- A short visible column between the foot of a desk globe and its frame; brass-coloured.
- Datum: the foot's flat top, 31 mm across. The frame's round boss, 14 mm across, begins 11 mm above it.
- An M5 screw runs up the common axis into the boss and clamps all three with about 3 kN.
- Worst load: a hand leaning on the globe adds 60 N down and a bending moment of 2.6 N m. The joint must not open.
- The frame must stand square to the foot.
- Dry rooms, dusted by hand.
- 20,000 a year.

Brass bar has the wanted colour right through, so this collar is turned from C360 and needs no plating. Its 13 mm diameter is the bar's own, which leaves only facing, drilling and chamfering, and it sits just inside the 14 mm boss.

Both ends are faced square, because they set how upright the frame stands. The 0.3 mm chamfers take off the sharp edges and leave seats 12.4 mm across round a 5.3 mm clearance hole. Under 3 kN that is about 30 MPa. A ring of this size stays closed until the moment reaches 3 kN × 1.83 mm = 5.5 N m, twice the worst load.

The model, in FreeCAD:

```python
"""Stem."""

import FreeCAD as App
import Part
from FreeCAD import Vector

STEM_D, STEM_L, EDGE_BREAK = 13, 11, 0.3
SCREW_HOLE_D = 5.3  # ISO 273 fine, for the M5 screw

stem = Part.makeCylinder(STEM_D / 2, STEM_L)
rims = [e for e in stem.Edges if isinstance(e.Curve, Part.Circle)]
stem = stem.makeChamfer(EDGE_BREAK, rims)

screw_hole = Part.makeCylinder(SCREW_HOLE_D / 2, STEM_L + 2, Vector(0, 0, -1))
result = stem.cut(screw_hole)

Part.show(result)
```
